A crusher's rotating head ends in this part, and the adapter to the excavator's coupler is bolted on behind it. Sizes are from the tool's axis, x across and y up.

- The head's housing is welded to its front. It has an 8 mm wall and is symmetrical about both axes. Its outside runs from (155, 0) to (139, 152), (83, 208) and across the top.
- The adapter has twelve M12 bolts at x = ±171, y = ±27.5, ±82.5 and ±137.5, and two 10 mm dowels at x = ±171, y = 0. The dowels stay in this part.
- A motor passes through the middle, centred on x = 84, y = 0. Its flange is 96 mm wide and 132 mm high.
- Long keys must pass through to twelve 20 mm holes on a 135 mm radius.
- Load: 3 kN m of bending with the tool held level, and 1 kN m of torque.
- Yearly need: 150.

The bending puts about 4 kN on each outermost bolt: 3 kN m × 137.5 mm over a sum of y² of 105,900 mm². Those bolts stand some 30 mm outside the wall. In 20 mm plate, over the 55 mm bolt pitch, that gives about 30 MPa, so the flange stays flat under the joint.

It is laser-cut from S355. The bolt and dowel holes are drilled and reamed in a jig after welding, because the heat would move them.

The opening follows the housing's inside at the sides. It is 147 mm from the axis there, 2 mm beyond the key holes. At top and bottom the flange is flush with the housing's outside, which leaves no ledge for a weld there. So the opening stops at 188 mm, and a 12 mm lip inside the housing gives the weld a seat.

The model, in FreeCAD:

```python
"""Head flange."""

import math
import FreeCAD as App
import Part
from FreeCAD import Vector

CLEAR = {6: 6.6, 8: 9, 10: 11, 12: 13.5}
SHELL_T = 8
SHELL_BEND = 18
SHELL_HALF = 155
SHELL_TOP = 208
SHELL_FLAT = 83
SHELL_LEAN = 6
MOUNT_T = 20
MOUNT_HALF = 185
MOUNT_TOP = 200
MOUNT_CORNER = 42
MOUNT_X = 171
MOUNT_DOWEL = (10, 30)
MOUNT_LIP = 12  # the flange's opening is lower than the housing
MOUNT_SCREWS = [(side * MOUNT_X, 55 * (k - 2.5)) for side in (-1, 1) for k in range(6)]


def rounded(corners):
    """A face through corners (x, y) or (x, y, radius)."""
    points = [Vector(corner[0], corner[1], 0) for corner in corners]
    bends = []
    for i, (x, y, *radius) in enumerate(corners):
        point = points[i]
        if not radius:
            bends.append((point,))
            continue
        before = (points[i - 1] - point).normalize()
        after = (points[(i + 1) % len(points)] - point).normalize()
        half = before.getAngle(after) / 2
        reach = radius[0] / math.tan(half)
        middle = (before + after).normalize() * (radius[0] / math.sin(half) - radius[0])
        bends.append((point + before * reach, point + middle, point + after * reach))

    edges = []
    for i, bend in enumerate(bends):
        if len(bend) == 3:
            edges.append(Part.Arc(*bend).toShape())
        edges.append(Part.LineSegment(bend[-1], bends[(i + 1) % len(bends)][0]).toShape())
    return Part.Face(Part.Wire(edges))


def both_sides(corners):
    """The corners of a right half, followed by their mirror images."""
    return [*corners, *[(-x, *rest) for x, *rest in reversed(corners)]]


def shell_corners(inset=0.0):
    """The upper right quarter of the housing's section, from the seam up; the halves meet on their inner edges."""
    lean, radius = math.radians(SHELL_LEAN), SHELL_BEND + SHELL_T - inset
    side, slope, top = SHELL_HALF - inset / math.cos(lean), SHELL_TOP + SHELL_FLAT - inset * math.sqrt(2), SHELL_TOP - inset
    edge, knee = (SHELL_T - inset) * math.sin(lean), (slope - side) / (1 - math.tan(lean))
    return [(side - edge * math.tan(lean), edge), (slope - knee, knee, radius), (slope - top, top, radius)]


def four_quarters(corners):
    upper = both_sides(corners)
    return [*upper, *[(x, -y, *rest) for x, y, *rest in reversed(upper)]]


def mount_outline():
    rise = SHELL_TOP - MOUNT_TOP
    return rounded(four_quarters([(MOUNT_HALF, MOUNT_TOP - MOUNT_CORNER, 8), (MOUNT_HALF - MOUNT_CORNER, MOUNT_TOP, 8), (SHELL_FLAT + rise, MOUNT_TOP, 8), (SHELL_FLAT, SHELL_TOP, 8)]))


def mount_plate(opening, dowel_d):
    plate = mount_outline().extrude(Vector(0, 0, MOUNT_T))
    cuts = [opening.extrude(Vector(0, 0, MOUNT_T))]
    for x, y in MOUNT_SCREWS:
        cuts.append(Part.makeCylinder(CLEAR[12] / 2, MOUNT_T, Vector(x, y, 0)))
    for x in (-MOUNT_X, MOUNT_X):
        cuts.append(Part.makeCylinder(dowel_d / 2, MOUNT_T, Vector(x, 0, 0)))
    return plate.cut(cuts)


seam, knee, (x, top, radius) = shell_corners(SHELL_T)
upper = [knee, (x + MOUNT_LIP, top - MOUNT_LIP, radius)]

result = mount_plate(rounded(both_sides([*[(x, -y, r) for x, y, r in reversed(upper)], seam, *upper])), MOUNT_DOWEL[0])
Part.show(result)
```
